We need a hanger for the upper end of a suspension damper on a 400 kg sweeping robot. Two of them straddle each damper, one on either side face of a 40 mm square steel chassis tube with 2 mm walls.

Take the damper's pin as datum. It is 11.94 mm thick, lies level across the tube, and its axis is 20 mm below the tube's underside. The damper's eye is 24 mm across and hangs almost upright between the two hangers. The pin is pushed in from the side after painting, so it must find both holes in line.

With a threefold knock on the wheel, a damper brings 2.3 kN, half of it to each hanger, mostly upward. Road spray and grit reach it. We build 60 robots a year with eight hangers each, so 480.

Each hanger carries 1.15 kN from a pin just below a tube, so a flat plate on the tube's side is enough. I cut it by laser from 5 mm S235, which welds easily to the chassis. The 12 mm hole is finished in a jig, as the pin must pass two plates. It is plugged for painting, since a coat of paint would take up the pin's 0.06 mm of play. The bare bore is greased as the pin goes in, or road spray would rust the two together.

The plate overlaps the tube's side by 29 mm and ends 11 mm below its top edge, which leaves a ledge for the upper weld. It is 70 mm wide there, to spread the weld and steady the pin fore and aft, and tapers to a rounded end below the pin. Under the hole 11 mm of metal remain for the times when the damper pulls.

The pin's pressure is 1,150 N / (12 × 5 mm) = 19 MPa, so the hole won't stretch.

The part in build123d (millimetres):

```python
"""Damper hanger, drawn lying flat: x runs along the tube, y up and z through the plate.

The origin is on the ground under the wheel's axle, so the pin's axis is at x = -58, y = 345.
"""

import math
from build123d import *

DAMPER_Y = -58
DAMPER_TOP_Z = 345
PIN_D = 12
LUG_T = 5
ADD = Mode.ADD
CUT = Mode.SUBTRACT


def sin(degrees):
    return math.sin(math.radians(degrees))


def tan(degrees):
    return math.tan(math.radians(degrees))


def facing(point, way, x_dir=None):
    """The place at a point whose z axis looks that way."""
    return Plane(origin=point, z_dir=way, x_dir=x_dir).location


def outline(corners, plane=Plane.XY):
    """A closed sketch through corners (u, v) or (u, v, radius)."""
    points, rounds = [Vector(*c[:2]) for c in corners], []
    for k, (point, corner) in enumerate(zip(points, corners)):
        radius = corner[2] if len(corner) > 2 else 0
        back, on = (points[k - 1] - point).normalized(), (points[(k + 1) % len(points)] - point).normalized()
        half = back.get_angle(on) / 2
        crown = point + (back + on).normalized() * (radius / sin(half) - radius) if radius else None
        rounds.append((point + back * (radius / tan(half)), crown, point + on * (radius / tan(half))))
    with BuildSketch(plane) as sketch:
        with BuildLine():
            for (start, crown, end), following in zip(rounds, rounds[1:] + rounds[:1]):
                if crown is not None:
                    ThreePointArc(start, crown, end)
                if (following[0] - end).length > 1e-6:
                    Line(end, following[0])
        make_face()
    return sketch.sketch


def prism(sketch, axis, start, end, mode=ADD):
    """Extrudes a sketch, drawn on the plane through the origin, from start to end along an axis."""
    extrude(Pos(axis.direction * start) * sketch, amount=end - start, dir=axis.direction, mode=mode)


def bosses(diameter, points, start, end, axis=Axis.Z, mode=ADD):
    """Cylinders along an axis; points are (x, y) across Z, (y, z) across X and (x, z) across Y."""
    middle, k = (start + end) / 2, [round(v) for v in axis.direction].index(1)
    with Locations(*[facing((*p[:k], middle, *p[k:]), axis.direction) for p in points]):
        Cylinder(diameter / 2, abs(end - start), mode=mode)


def holes(diameter, points=((0, 0),), start=-1200, end=1200, axis=Axis.Z):
    bosses(diameter, points, start, end, axis, CUT)


def plate(corners, thickness, *bores):
    """A flat blank with holes (diameter, points)."""
    with BuildPart() as blank:
        prism(outline(corners), Axis.Z, 0, thickness)
        for diameter, points in bores:
            holes(diameter, points)
    return blank.part


y, z = DAMPER_Y, DAMPER_TOP_Z

result = plate([(y - 14, z - 17, 15), (y + 14, z - 17, 15), (y + 35, 394), (y - 35, 394)], LUG_T, (PIN_D, [(y, z)]))
```
